We need the guide that leads dirt from a sweeper's roller up into its hopper. Datum is the roller's axis. The roller is 150 mm across with bristles 55 mm long, turns at 750 rpm, throws grit at 5.9 m/s and can rise 18 mm. Cans of 66 mm must pass; the bristles may yield.

- The frame's side plates stand 436 mm apart inside.
- The hopper's bulkhead faces us 82 mm behind the axis. Its opening is 348 mm wide, from 175 to 266 mm above the axis.
- In front, a sliding bar has its rear face 92 mm ahead, from 50 to 77 mm up, and rises 62 mm.
- The battery's rear face is 22 mm ahead, from 165 mm up.
- The roller's motor, 80 mm across, comes back until its axis is 42 mm ahead and 208 mm up.

The part also ties the side plates together. Dry, dusty halls; 2,000 a year.

Grit at 5.9 m/s wears a thin or soft guide, and the part also has to tie the frame, so I take 3.04 mm mild steel sheet, laser-cut and bent, 436 mm wide to fill the space between the plates. Two bends are enough. A short upright leg of 18 mm stands just behind the sliding bar. A 38 degree bend then leans the sheet back over the roller, which lets the bar rise and leaves the motor about 4 mm at its rearmost. A second bend of 8 degrees aims the last stretch at the opening. Its end touches the bulkhead 3 mm above the opening's upper edge, so the sheet's edge stays out of the stream. Below it a 3 mm ledge of the bulkhead still faces the dirt, and some dust will gather there. The tightest place is the lower edge, 29 mm off the bristles. A can needs another 37 mm there, which 55 mm bristles can give. When the roller has risen its 18 mm, which also takes it 5 mm back, the gap is 25 mm and the can needs 41 mm, still within the bristles' length.

The part in CadQuery (millimetres):

```python
"""Shroud. x runs across the sweeper from its middle, z is up and the front lies toward -y; the roller's axis is at y = -158, z = 75."""

import cadquery as cq


def strip(line, t):
    """The two faces of bent sheet, as sharp corners: line is one face, the metal lies to its left."""
    points = [cq.Vector(*p) for p in line]
    ways = [(b - a).normalized() for a, b in zip(points, points[1:])]
    far = []
    for p, a, b in zip(points, ways[:1] + ways, ways + ways[-1:]):
        q = p + cq.Vector(-a.y - b.y, a.x + b.x) * (t / (1 + a.dot(b)))
        far.append((q.x, q.y))
    return list(line), far


SHEET = 3.04
FRAME_X = 218                                # inner face of the side plates
SHROUD_Y = -249
BULKHEAD_Y = -76
INLET_Z = 130
MOUTH_Z = (250, 341)
SHROUD = ((SHROUD_Y, INLET_Z), (SHROUD_Y, 148), (-142, 285), (BULKHEAD_Y - 2.05, MOUTH_Z[1] + 5))      # it leads what the roller throws up to the mouth

near, far = strip(SHROUD[::-1], SHEET)
shroud = cq.Workplane("YZ").polyline(near + far[::-1]).close().extrude(FRAME_X, both=True)

# the bends have an inner radius of SHEET
for corners, radius in ((near[1:-1], 2 * SHEET), (far[1:-1], SHEET)):
    for y, z in corners:
        shroud = shroud.edges(cq.selectors.NearestToPointSelector((0, y, z))).fillet(radius)

result = shroud
```
